To lift a camera boom clear of a robot's arm, a member rises forward at 40 degrees from a rail on the deck; 120 a year, indoors. Rail and boom are both 25 mm square slotted profile, and the rail's end is cut 20 degrees off square. From the point where the rail's axis meets this member's, the boom's axis runs level 161 mm higher, and the boom's end is cut to butt flat against this member's front face. Plates on the outer side take M5 screws at 18, 44, 191 and 243 mm along it, and a 3.5 mm camera lead runs down the inner side. The joint at the foot carries 1.5 N m from the weight ahead, and the users want to be able to adjust or replace the frame.

All four screw places lie on one line, so a slotted profile takes them with nuts in its side slot and needs no holes at all. I use the same 25 mm section as the rail and boom, which keeps the outer faces flush for the plates.

The foot is cut 20 degrees off square to match the rail. The top is cut square, and its height follows from the boom. The boom's slanted end covers 25 / sin 40° = 39 mm of the front face, from about 246 to 285 mm along the strut. At 288 mm long, the strut backs the whole of it with 3 mm to spare.

That leaves two saw cuts, deburring and anodising. Length and angle come from the saw's stops, and the mitred faces set the frame's shape when the screws are tightened.

The part in CadQuery (millimetres):

```python
"""Strut."""

from math import radians, tan
import cadquery as cq

PROFILE, PROFILE_R, PROFILE_BORE, CORNER_VOID, CORNER_VOID_AT = 25, 1.5, 4.2, 3.6, 9.3
SLOT_W, SLOT_LIP, SLOT_ROOM, SLOT_SIDE, SLOT_FLOOR, SLOT_FLOOR_W = 6.5, 1.8, 12, 7.2, 4.3, 6.2
HALF = PROFILE / 2
STRUT_ANGLE = 40
STRUT_L = 288


def profile(length):
    slot = [(SLOT_FLOOR, SLOT_FLOOR_W / 2), (SLOT_SIDE, SLOT_ROOM / 2), (HALF - SLOT_LIP, SLOT_ROOM / 2), (HALF - SLOT_LIP, SLOT_W / 2), (HALF, SLOT_W / 2)]
    groove = (
        cq.Workplane("XY")
        .polyline([(x, -y) for x, y in slot] + slot[::-1])
        .close()
        .extrude(length)
    )
    section = (
        cq.Workplane("XY")
        .rect(PROFILE, PROFILE)
        .extrude(length)
        .edges("|Z")
        .fillet(PROFILE_R)
    )
    for angle in (0, 90, 180, 270):
        section = section.cut(groove.rotate((0, 0, 0), (0, 0, 1), angle))
    return (
        section.faces(">Z")
        .workplane(origin=(0, 0, 0))
        .rarray(2 * CORNER_VOID_AT, 2 * CORNER_VOID_AT, 2, 2)
        .hole(CORNER_VOID)
        .faces(">Z")
        .workplane(origin=(0, 0, 0))
        .hole(PROFILE_BORE)
    )


def member(length, mitre=0):
    """The cut at z = 0 moves along the member by tan(mitre) for each millimetre of y."""
    rise = PROFILE * tan(radians(mitre))
    waste = (
        cq.Workplane("YZ")
        .polyline([(-PROFILE, -rise), (PROFILE, rise), (PROFILE, -2 * PROFILE), (-PROFILE, -2 * PROFILE)])
        .close()
        .extrude(PROFILE, both=True)
    )
    return profile(length + PROFILE).translate((0, 0, -PROFILE)).cut(waste)


result = member(STRUT_L, STRUT_ANGLE / 2)
```
